In a vacuum gripper with a 300 mm square pad, openings that miss the carton must not drain the vacuum from the others. Design the layer that limits each opening's leak.

Datum: the pad's centre. Above lies a flat plastic plate with ten channels, 12 mm wide, along Y at x = ±14, ±42, ±70, ±98 and ±126, joined by a 20 mm cross channel at y = −70. Below lies foam with 50 openings, 22 × 50 mm, centred on those x values and on y = 0, ±56 and ±112. The layer is held between the two over its whole area.

The ejector draws 150 l/min at 20 kPa of vacuum, 100 at 30 and 54 at 40. With nothing on the pad the vacuum should stay above 25 kPa. Porous board needs as much flow as that allows. The air carries cardboard dust. Yearly need: 1,500.

One small hole per opening sets the leak, so the hole's size is the main choice. At 0.6 mm a bare hole passes about 2.2 l/min near 30 kPa. Fifty of them take 110 l/min, and the ejector settles near 28 kPa. Holes of 1 mm have 2.8 times the area and would take about 270 l/min at 20 kPa, where only 150 is on offer. Much smaller holes would starve the openings over porous board.

The sheet is 0.5 mm self-adhesive PET, 300 mm square, and bonds flat to the plate, so air enters the channels only through the holes. A laser cuts the outline and all 50 holes in one setting. Each hole sits at the middle of its foam opening and over the middle of a channel, so a small error in sticking the layers does not cover it.

Dust remains a weak spot. It can block a 0.6 mm hole, whose opening then no longer grips, while the vacuum in the channels rises and looks healthy. So the vacuum must be read daily with nothing on the pad. At 30 kPa the ejector draws only 100 l/min, which is what 45 holes pass, so about five are blocked. They are cleared from below, through the foam's openings, with a 0.5 mm wire, with the arm locked off and the ejector running.

The model, in FreeCAD:

```python
"""Restrictor sheet."""

import FreeCAD as App
import Part
from FreeCAD import Vector


def grid(us, vs):
    return [(u, v) for u in us for v in vs]


PAD = 300
FILM = 0.5
CELLS = 10
CELL_PITCH = 28
RESTRICTOR_D = 0.6
CELL_ROW = [CELL_PITCH * (k - (CELLS - 1) / 2) for k in range(CELLS)]
OPENINGS = grid(CELL_ROW, [y + CELL_PITCH / 2 for y in CELL_ROW[::2]])

plate = Part.makeBox(PAD, PAD, FILM, Vector(-PAD / 2, -PAD / 2, 0))
plate = plate.makeFillet(2, [e for e in plate.Edges if e.BoundBox.ZLength > FILM / 2])

holes = [Part.makeCylinder(RESTRICTOR_D / 2, 3 * FILM, Vector(x, y, -FILM)) for x, y in OPENINGS]

result = plate.cut(holes)
Part.show(result)
```
